- Holds the shaft seal of a grinding jar and keeps food away from the aluminium bearing housing.
- Heights count from the floor of a round recess in that housing, 26.2 mm across and 0.7 mm deep, in which the part is centred.
- Inside it: a bearing flange, 16 mm across, up to 2 mm; on this rests a rubber-jacketed seal, 18 mm across and 5 mm high, which must be gripped.
- Around it: a gasket, 19 x 25 mm and 3 mm thick, is pressed down with a squeeze of 0.7 mm and has to seal here. Above it the jar's floor has a 19.6 mm hole.
- Through it: an 8 mm shaft at up to 18,000 rpm.
- On top: a thrust washer, 8.4 x 16 mm, with its underside at 7.9 mm. It brings only the rotor's weight, under 1 N.
- Wet, salty and sour food; daily rinsing.
- 200,000 needed yearly.

Sour food rules out bare aluminium, and the load is tiny, so a thin stainless 304 hat is enough. I draw it from 0.5 mm sheet and restrike it, because its bore and height both matter.

The bore is 18 mm, which grips the seal's slightly oversize rubber jacket. Outside, the wall is 19 mm: the gasket hugs it, and it passes the floor's hole with 0.3 mm all round. The 26 mm brim gives the gasket a flat steel face and lies in the recess with 0.2 mm of play.

At 7.9 mm high, the crown's inner face is at 7.4 mm, 0.4 mm above the seal. The crown therefore doesn't crush the seal, and the washer lies where it should. The crown's 8.6 mm hole clears the shaft but still supports the washer. Inner bends of 1 mm are only twice the sheet's thickness, too tight for the draw itself: the blank is about 34 mm across, 1.8 times the wall's 18.5 mm mean diameter, and 304 would be likely to tear. I therefore draw with inner radii of 2.5 mm, five times the thickness, and the restrike tightens them to 1 mm.

The model, in FreeCAD:

```python
"""Seal cap. A hat that holds the shaft seal; the gasket seals on its brim and clamps it, so no food reaches the housing."""

import FreeCAD as App
import Part
from FreeCAD import Vector

SEAL_D = 18
CUP_T, CUP_BEND = 0.5, 1  # sheet, and inner radius of the bends
CAP_H = 7.9
CAP_HOLE = 8.6
BRIM_D = 26

inner, outer = SEAL_D / 2, SEAL_D / 2 + CUP_T
bend = CUP_BEND + CUP_T  # outer radius of the bends


def line(start, end):
    return Part.LineSegment(start, end).toShape()


def arc(start, end, center):
    radius = (start - center).Length
    middle = center + (start + end - center * 2).normalize() * radius
    return Part.Arc(start, middle, end).toShape()


top_center = Vector(outer - bend, 0, CAP_H - bend)
brim_center = Vector(inner + bend, 0, bend)

points = [
    Vector(CAP_HOLE / 2, 0, CAP_H),
    Vector(outer - bend, 0, CAP_H),
    Vector(outer, 0, CAP_H - bend),
    Vector(outer, 0, CUP_T + CUP_BEND),
    Vector(outer + CUP_BEND, 0, CUP_T),
    Vector(BRIM_D / 2, 0, CUP_T),
    Vector(BRIM_D / 2, 0, 0),
    Vector(inner + bend, 0, 0),
    Vector(inner, 0, bend),
    Vector(inner, 0, CAP_H - bend),
    Vector(inner - CUP_BEND, 0, CAP_H - CUP_T),
    Vector(CAP_HOLE / 2, 0, CAP_H - CUP_T),
]

profile = Part.Wire([
    line(points[0], points[1]),
    arc(points[1], points[2], top_center),
    line(points[2], points[3]),
    arc(points[3], points[4], brim_center),
    line(points[4], points[5]),
    line(points[5], points[6]),
    line(points[6], points[7]),
    arc(points[7], points[8], brim_center),
    line(points[8], points[9]),
    arc(points[9], points[10], top_center),
    line(points[10], points[11]),
    line(points[11], points[0]),
])

cap = Part.Face(profile).revolve(Vector(0, 0, 0), Vector(0, 0, 1), 360)

result = cap
Part.show(result)
```
